Front end piece of a servo motor; it carries the whole motor on the machine. Stations are millimetres behind the machine's face.
- Machine: 110 h7 pilot, up to 6 deep; four M8 screws on a 145 circle at 45°.
- Ball bearing, 62 outside and 17 wide, from station 0 to 17. A clamp plate behind it is pulled forward by three M4 screws on a 68 circle, one at the top; sealant under their heads shuts the holes. A circlip on the shaft, about 33 across its lugs, turns in front of the bearing from station −1.2 to 0.
- Lip seal 24 × 38 × 7 round a 24 mm shaft, its front at station −11.
- Aluminium housing: end face at station 14, bore 112 H7, sealed by a 1.5 mm O-ring.
- Four M5 tie bolts at 66.5 radius, 31° anticlockwise from horizontal, seen from behind, and every 90°, tightened from the front; up to 8.5 kN each when hot. Nothing may stand proud of the machine's face there.
- Shaft load 980 N radial at station −32 and 392 N axial; peak torque 28.6 N m.
- About 80 °C, coolant spray. 6,000 a year.

The bearing seat decides the material. At 80 °C an aluminium seat would open round the steel ring by about 0.04 mm; grey iron grows nearly with it. At 6,000 a year I sand-cast it, with 2 mm of stock on the machined faces.

The plate is 130 mm square and 14 mm thick. Pilot, bearing seat and the 111.99 mm housing spigot are turned, so the rotor sits true to both machine and stator. At 80 °C the aluminium housing opens by about 0.08 mm round the iron spigot, and the tie bolts' grip then has to hold the centre. The seat ends at 16.8 mm, which leaves the bearing 0.2 mm proud for the plate to clamp.

Counterbores 6.5 mm deep sink the tie bolts' heads and leave 7.5 mm of iron under them. From behind, three pockets take out weight between 10 mm ribs that line up with the clamp screws. The O-ring groove leaves 1.2 mm for the cord, a 20% squeeze.

The clamp screws' holes come within 0.85 mm of the bearing seat, so they must be drilled true.

CAD program (CadQuery, mm):

```python
"""Front flange. Z is the station, Y is up."""

from math import cos, radians, sin, tan
import cadquery as cq

LEAD_IN = 0.5
SAND_STOCK = 2
DRAFT_OUT = 1.2
DRAFT_IN = 3
CLEAR = {2: 2.2, 2.5: 2.7, 3: 3.4, 4: 4.5, 5: 5.5}
SPIGOT_H, SPIGOT_WALL, SPIGOT_PLAY = 5, 3.5, 0.01  # this spigot and one at the motor's rear end centre the rotor in the stator
GROOVE_AT = 1.2
GROOVE_W = 2
GROOVE_DEPTH = 1.2
FRAME = 130
FLANGE_T, FLANGE_CORNER = 14, 16
MOUNT_CIRCLE, MOUNT_HOLE = 145, 9
PILOT_D, PILOT_H = 110, 6
DISH_D, DISH_AT = 102, -5
BOSS_D, BOSS_FOOT_D, BOSS_AT = 44, 52, -11
BLIND_D, BLIND_DEPTH, BLIND_R, BLIND_ANGLES = 12, 5, 43, (30, 150)
TIE_R, TIE_ANGLE, TIE_BORE, TIE_SEAT = 66.5, 31, 10, 6.5
RETAINER_SCREW_R = 34
SINK_D = 11
RETAINER_CLEAR = 4.3  # fine series for M4
SEAL_D = 38
SEAL_W = 7
FLANGE_HUB_D, FLANGE_RIB_T, FLANGE_FLOOR = 73, 10, 3.5
THROAT_D, RELIEF_D, RELIEF_MOUTH_D, RELIEF_DEPTH = 30, 44, 54, 2
FRONT_BEARING = (25, 62, 17, 36.6)  # 6305
FRONT_BEARING_AT = 0
RETAINER_NIP = 0.2
RETAINER_AT = FRONT_BEARING_AT + FRONT_BEARING[2]
HUB_END = RETAINER_AT - RETAINER_NIP
FRONT_BORE = 112


def polar(r, angle):
    return r * cos(radians(angle)), r * sin(radians(angle))


def turned(points):
    """A round piece from half its section, through (radius, z)."""
    return cq.Workplane("XZ").polyline(points).close().revolve(360, (0, 0, 0), (0, 1, 0))


def from_front(z):
    """A workplane that faces the front, with its y axis pointing down."""
    return cq.Workplane(cq.Plane(origin=(0, 0, z), xDir=(1, 0, 0), normal=(0, 0, -1)))


def spigot_profile(bore, face, way):
    """A spigot's outside from its root to its end, with the O-ring groove."""
    r, floor = (bore - SPIGOT_PLAY) / 2, bore / 2 - GROOVE_DEPTH
    near, far = face + way * GROOVE_AT, face + way * (GROOVE_AT + GROOVE_W)
    return [(r, face), (r, near), (floor, near), (floor, far), (r, far),
            (r, face + way * (SPIGOT_H - LEAD_IN)), (r - LEAD_IN, face + way * SPIGOT_H)]


# Hole centres as seen on the front workplanes
TIE_HOLES = [polar(TIE_R, -TIE_ANGLE - 90 * k) for k in range(4)]
MOUNT_HOLES = [polar(MOUNT_CIRCLE / 2, 45 + 90 * k) for k in range(4)]
RETAINER_HOLES = [polar(RETAINER_SCREW_R, -90 - 120 * k) for k in range(3)]
BLIND_HOLES = [polar(BLIND_R, -angle) for angle in BLIND_ANGLES]
FLANGE_FRONT = [(PILOT_D / 2 - LEAD_IN, -PILOT_H), (PILOT_D / 2, LEAD_IN - PILOT_H), (PILOT_D / 2, 0)]
SEAL_SEAT = [(SEAL_D / 2 + LEAD_IN, BOSS_AT), (SEAL_D / 2, BOSS_AT + 2 * LEAD_IN), (SEAL_D / 2, BOSS_AT + SEAL_W), (THROAT_D / 2, BOSS_AT + SEAL_W)]
BEARING_SEAT = [(FRONT_BEARING[1] / 2 + LEAD_IN, HUB_END), (FRONT_BEARING[1] / 2, HUB_END - LEAD_IN), (FRONT_BEARING[1] / 2, FRONT_BEARING_AT),
                (RELIEF_MOUTH_D / 2, FRONT_BEARING_AT), (RELIEF_D / 2, FRONT_BEARING_AT - RELIEF_DEPTH), (THROAT_D / 2, FRONT_BEARING_AT - RELIEF_DEPTH)]

stock, lean, rim = SAND_STOCK, 0.4, FRONT_BORE / 2 - SPIGOT_WALL
cast_rim, cast_end = rim - stock, HUB_END + stock

# Square plate; its cast sides are sized one stock in front of the machined face
draft = stock * tan(radians(DRAFT_OUT))
side = FRAME + lean - 2 * draft
plate = (
    cq.Workplane("XY")
    .placeSketch(cq.Sketch().rect(side, side).vertices().fillet(FLANGE_CORNER - draft))
    .extrude(FLANGE_T, taper=DRAFT_OUT)
)

# Seal boss, dished pilot and spigot
boss_h, dish_h = DISH_AT - BOSS_AT, DISH_AT + PILOT_H
boss_r = BOSS_FOOT_D / 2 - (BOSS_FOOT_D / 2 - BOSS_D / 2 + 1) * boss_h / (boss_h + stock)
dish_r = DISH_D / 2 + lean * dish_h / (dish_h + stock)
body = turned([(0, BOSS_AT), (boss_r, BOSS_AT), (BOSS_FOOT_D / 2, DISH_AT), (DISH_D / 2, DISH_AT), (dish_r, -PILOT_H),
               *FLANGE_FRONT, *spigot_profile(FRONT_BORE, FLANGE_T, 1),
               (rim, FLANGE_T + SPIGOT_H), (rim, HUB_END), (0, HUB_END)])
for corner_r, fillet_r in ((BOSS_FOOT_D / 2, 3), (DISH_D / 2, 1)):
    body = (
        body.edges("%CIRCLE")
        .filter(lambda e: abs(e.Center().z - DISH_AT) < 0.01 and abs(e.radius() - corner_r) < 0.01)
        .fillet(fillet_r)
    )

# Seal seat, throat and bearing seat
bore = turned([(0, BOSS_AT), *SEAL_SEAT, *BEARING_SEAT[::-1], (0, HUB_END)])

# Three pockets between the ribs that the retainer's screws pass through
pocket_sketch = (
    cq.Sketch()
    .circle(cast_rim - lean)
    .circle(FLANGE_HUB_D / 2, mode="s")
    .parray(cast_rim / 2, 0, 360, 3)
    .rect(cast_rim + 2, FLANGE_RIB_T, mode="s")
    .reset()
    .vertices()
    .fillet(5)
)
pockets = (
    cq.Workplane(cq.Plane(origin=(0, 0, cast_end), xDir=(0, 1, 0), normal=(0, 0, -1)))
    .placeSketch(pocket_sketch)
    .extrude(cast_end - FLANGE_FLOOR, taper=DRAFT_IN)
    .faces("<Z")
    .edges()
    .fillet(3)
)

flange = plate.union(body).cut(bore).cut(pockets)
flange = (
    flange.copyWorkplane(from_front(0))
    .pushPoints(MOUNT_HOLES)
    .hole(MOUNT_HOLE)
    .copyWorkplane(from_front(0))
    .pushPoints(TIE_HOLES)
    .cboreHole(CLEAR[5], TIE_BORE, TIE_SEAT)
    .copyWorkplane(from_front(DISH_AT))
    .pushPoints(RETAINER_HOLES)
    .cskHole(RETAINER_CLEAR, SINK_D, 90)
    .copyWorkplane(from_front(DISH_AT))
    .pushPoints(BLIND_HOLES)
    .hole(BLIND_D, BLIND_DEPTH)
)

result = flange
```
